A stretching splint pulls each finger straight by its tip, and this is the piece that the fingertip sits in. Fingertips are up to 18 mm wide and vary, so a band 15 mm wide and 1.5 mm thick goes round the piece to tighten it, and must not slide off. A 3 mm elastic cord with a knot about 8 mm across pulls it up and back with up to 6 N, from a point on the nail side near the tip. It is worn for hours, so the skin needs air, and it is wiped clean. The splint has four, which makes 8,000 a year.

The shape is a thimble, 24.6 mm across and 46 mm long, with a wall that thins from 2.05 mm at the dome to 1.55 mm near the mouth. Its bore widens from 20.5 mm at the dome to 21.5 mm near the mouth, which takes an 18 mm fingertip and lets the mould's core out.

To fit thinner fingers it must close. A window about 7 mm high on each side runs out through the mouth and splits it into an upper and a lower tongue, which the band draws together. Polypropylene bends there again and again without cracking, and wipes clean. These windows and two more beside the nail let air in.

A ridge on the back bridges the band, with a tunnel 15.8 mm long and 1.8 mm high, so the band can't slip off. Ahead of it stands a lug with a 3.4 mm hole. The cord passes and its knot doesn't. Beside the hole the lug is 2.3 mm wide and about 2.3 mm thick on each side: 6/(2 × 2.3 × 2.3) = 0.6 MPa when the cord pulls up. A pull straight back bends the lug, which is harder on it. The hole is 4.6 mm above the thimble's back, where the lug is 13 mm wide and about 2.3 mm thick: 6 × 4.6 × 6/(13 × 2.3²) = 2.4 MPa. Polypropylene yields at about 30 MPa, so the lug holds.

The model, in CadQuery:

```python
"""Finger cap."""

import math
import cadquery as cq

DRAFT = 1
WEBBING = 1.5
FINGER_CAP = (12.3, 34)
CAP_WALL, CAP_TAPER, CAP_LIP, CAP_STRAP_WIDTH, CAP_STRAP_BACK = 1.8, 0.25, 0.5, 15, 10.5
SIDE_WINDOW, NAIL_WINDOW = [(-0.46, -0.16, 0.29), (3.2, -0.16, 0.29)], [(-0.46, 0.52, 0.15), (0.36, 0.62, 0.17)]  # in radii
RIDGE_HALF, RIDGE_RISE = 4.5, 3.6
LUG_X, LUG_THICK, LUG_RISE, LUG_R, LUG_HOLE, LUG_FOOT = 8.5, 2.4, 4.6, 4, 3.4, (0.7, 0.62)  # the foot in radii


def polar(radius, degrees, centre=(0, 0)):
    return centre[0] + radius * math.cos(math.radians(degrees)), centre[1] + radius * math.sin(math.radians(degrees))


def belt(wheels):
    """The straight runs of a line laid round the wheels: start, end and heading of each."""
    runs = []
    for (x0, y0, r0), (x1, y1, r1) in zip(wheels, [*wheels[1:], wheels[0]]):
        heading = math.degrees(math.atan2(y1 - y0, x1 - x0) - math.asin((r1 - r0) / math.hypot(x1 - x0, y1 - y0)))
        runs.append((polar(r0, heading - 90, (x0, y0)), polar(r1, heading - 90, (x1, y1)), heading))
    return runs


def wrap(heading_in, heading_out):
    """Degrees that the line turns on a wheel."""
    return (heading_out - heading_in) % 360


def outline(workplane, wheels):
    runs = belt(wheels)
    line = workplane.moveTo(*runs[-1][1])
    for k, (start, end, heading) in enumerate(runs):
        x, y, r = wheels[k]
        if r:
            before = runs[k - 1][2]
            line = line.threePointArc(polar(r, before - 90 + wrap(before, heading) / 2, (x, y)), start)
        line = line.lineTo(*end)
    return line.close()


def cap_strap_x(sizes):
    return sizes[1] - CAP_STRAP_BACK


def cap_room(sizes):
    radius, length = sizes
    inside = radius - CAP_WALL
    dome = inside - CAP_TAPER
    mouth = inside + CAP_TAPER + CAP_LIP
    return (
        cq.Workplane("XY")
        .moveTo(-dome, 0)
        .lineTo(length + 6, 0)
        .lineTo(length + 6, mouth + 0.2)
        .lineTo(length, mouth)
        .lineTo(length - 2 * CAP_LIP, inside + CAP_TAPER)
        .lineTo(0, dome)
        .threePointArc(polar(dome, 135), (-dome, 0))
        .close()
        .revolve(360, (0, 0, 0), (1, 0, 0))
    )


def cap_skin(sizes):
    """A thimble with a ridge on its back, under which the strap passes, and a lug for the cord."""
    radius, length = sizes
    strap = cap_strap_x(sizes)
    skin = (
        cq.Workplane("XY")
        .moveTo(-radius, 0)
        .lineTo(length, 0)
        .lineTo(length, radius)
        .lineTo(0, radius)
        .threePointArc(polar(radius, 135), (-radius, 0))
        .close()
        .revolve(360, (0, 0, 0), (1, 0, 0))
    )

    # Side windows, open at the mouth so that the strap can close the cap on the finger, and windows beside the nail
    for window in (SIDE_WINDOW, NAIL_WINDOW):
        wheels = [[radius * size for size in wheel] for wheel in window]
        cutter = outline(cq.Workplane("XZ", origin=(0, -2, 0)), wheels).extrude(radius, taper=-DRAFT)
        skin = skin.cut(cutter).cut(cutter.mirror("XZ"))

    # Ridge, with a tunnel for the strap
    foot, top = radius - 1.5, radius + RIDGE_RISE
    under, gap = radius + WEBBING + 0.3, CAP_STRAP_WIDTH / 2 + 0.4
    flare = RIDGE_HALF * math.tan(math.radians(DRAFT))
    # The tunnel is widest at the side of the ridge and narrows towards the middle
    tunnel = (
        cq.Workplane("ZX", origin=(strap, -RIDGE_HALF, foot))
        .rect(2 * (under - foot + flare), 2 * (gap + flare))
        .extrude(RIDGE_HALF, taper=DRAFT)
    )
    ridge = (
        cq.Workplane("XZ")
        .polyline([(LUG_X + 1, foot), (length - 0.3, foot), (length + 1, top), (strap - gap - 1, top), (LUG_X + 1, under)])
        .close()
        .extrude(RIDGE_HALF, taper=DRAFT)
        .cut(tunnel)
        .mirror("XZ", union=True)
    )

    # Lug for the cord
    wheels = [(0, radius + LUG_RISE, LUG_R), *((side * radius * LUG_FOOT[0], radius * LUG_FOOT[1], 0) for side in (-1, 1))]
    lean = radius * math.tan(math.radians(DRAFT))
    drafted = (
        cq.Workplane("XY")
        .polyline([
            (LUG_X, 0), (LUG_X + lean, -radius), (LUG_X + LUG_THICK - lean, -radius),
            (LUG_X + LUG_THICK, 0), (LUG_X + LUG_THICK - lean, radius), (LUG_X + lean, radius),
        ])
        .close()
        .extrude(2 * radius)
    )
    lug = (
        outline(cq.Workplane("YZ", origin=(LUG_X, 0, 0)), wheels)
        .moveTo(0, radius + LUG_RISE)
        .circle(LUG_HOLE / 2)
        .extrude(LUG_THICK)
        .intersect(drafted)
    )
    return skin.union(ridge).union(lug)


sizes = FINGER_CAP

result = cap_skin(sizes).cut(cap_room(sizes))
```
